- One per toy quadcopter, 300,000 a year: a lit bar in the rear wall, fed by lamps on the circuit board inside.
- Datum: centre of the opening on the wall's outer face.
- The opening is 14 mm wide and 2.4 mm high with 0.6 mm corner radii, and runs through the wall horizontally.
- The wall is flat ABS, 1.0 mm thick, and leans forward 6.7° from the vertical toward its top.
- Inside, two upright ribs stand left and right of the opening, 17.5 mm apart between their faces.
- It is fitted from inside the open shell, and must then resist a finger pressing on it from outside.
- Knocks against furniture; dry use only.

A finger pushes this bar inward, and the glue has to resist that, so the joint gets area: a flange behind the wall, 1.3 mm larger than the opening on every side. At 16.6 mm wide it still passes between the ribs, which are 17.5 mm apart.

The bar itself is 13.9 x 2.3 mm, 0.05 mm clear all round, and stands 0.3 mm out of the wall. Front and flange faces lean with the wall at 6.7°, while the sides run horizontally like the opening, so it slides straight in and then lies flat. The flange starts 1.02 mm behind the outer face, which leaves a film of glue against the 1.0 mm wall, and is 1.08 mm thick.

It is moulded in blue polycarbonate, with polished steel so that the light isn't scattered at the surface.

The part in build123d (millimetres):

```python
"""Tail light, drawn where it sits in the craft: x to the craft's left, y to the rear, z up. The brief's datum lies at (0, 57.7, 33)."""

import math
from build123d import *

WALL = 1.0
DRAFT = 1.0
TAIL_Z = 17.7
CROWN_Z = 51
PLAN_LOW = [(0, -65.1, 60), (16.2, -62.5, 5), (26.7, -49.4, 2), (29.2, -10.9, 1.5), (20, -2.2), (17.9, 42, 8), (16.8, 59.5, 1.5)]
PLAN_HIGH = [(0, -64.5, 60), (15.9, -61.9, 5), (26.1, -49.1, 2), (28.6, -11.2, 1.5), (19.6, -2.4), (17.1, 42, 8), (11.4, 55.6, 1.5)]
TAIL_LIGHT_Z, TAIL_LIGHT_WIDE, TAIL_LIGHT_HIGH = 33, 14, 2.4


def oblong(x0, x1, y0, y1, radius=0):
    return [(x0, y0, radius), (x1, y0, radius), (x1, y1, radius), (x0, y1, radius)]


def outline(corners, z, grow=0):
    """Lines and arcs at height z round anticlockwise corners (x, y[, radius]), moved outward by grow."""
    spots, turns = [Vector(c[0], c[1], z) for c in corners], []
    for k, corner in enumerate(corners):
        a, b = (spots[k] - spots[k - 1]).normalized(), (spots[(k + 1) % len(spots)] - spots[k]).normalized()
        turn = math.atan2(a.cross(b).Z, a.dot(b))
        tip = spots[k] + Vector(a.Y + b.Y, -a.X - b.X) * (grow / (1 + a.dot(b)))
        radius = max(corner[2] + (grow if turn > 0 else -grow), 0.2) if len(corner) > 2 and corner[2] else 0
        leg = radius * abs(math.tan(turn / 2))
        turns.append((tip - a * leg, a, tip + b * leg))
    edges = []
    for (start, way, end), (following, _, _) in zip(turns, turns[1:] + turns[:1]):
        if (end - start).length > 1e-5:
            edges.append(Edge.make_tangent_arc(start, way, end))
        if (following - end).length > 1e-5:
            edges.append(Edge.make_line(end, following))
    return edges


def slab(corners, z0, z1, grow=0, draft=DRAFT):
    """An outline drawn from z0 to z1, narrowing toward z1 by its draft."""
    face, rise = Face(Wire(outline(corners, 0, grow))), Vector(0, 0, abs(z1 - z0))
    solid = Solid.extrude_taper(face, rise, draft) if draft else Solid.extrude(face, rise)
    return Pos(0, 0, z0) * (solid if z1 > z0 else solid.mirror(Plane.XY))


def block(x0, x1, y0, y1, z0, z1):
    return Solid.make_box(x1 - x0, y1 - y0, z1 - z0, Plane((x0, y0, z0)))


def common(a, b):
    return (a & b).solids()[0]


def tail_plane():
    """The outside of the tail wall, at the tail light: z points outward."""
    lean = (PLAN_LOW[-1][1] - PLAN_HIGH[-1][1]) / (CROWN_Z - TAIL_Z)
    return Plane((0, PLAN_LOW[-1][1] - lean * (TAIL_LIGHT_Z - TAIL_Z), TAIL_LIGHT_Z), x_dir=(-1, 0, 0), z_dir=(0, 1, lean))


def tail_window(grow=0):
    plan = oblong(-TAIL_LIGHT_WIDE / 2, TAIL_LIGHT_WIDE / 2, TAIL_LIGHT_Z - TAIL_LIGHT_HIGH / 2, TAIL_LIGHT_Z + TAIL_LIGHT_HIGH / 2, 0.6)
    return Rot(90, 0, 0) * slab(plan, -54.5, -90, grow, 0)


layer = lambda z0, z1: tail_plane() * block(-20, 20, -9, 9, z0, z1)
with BuildPart() as light:
    add(common(tail_window(-0.05), layer(-1.5 * WALL, 0.3)))
    # Flange that is glued inside the wall
    add(common(tail_window(1.3), layer(-2 * WALL - 0.1, -WALL - 0.02)))

result = light.part
```
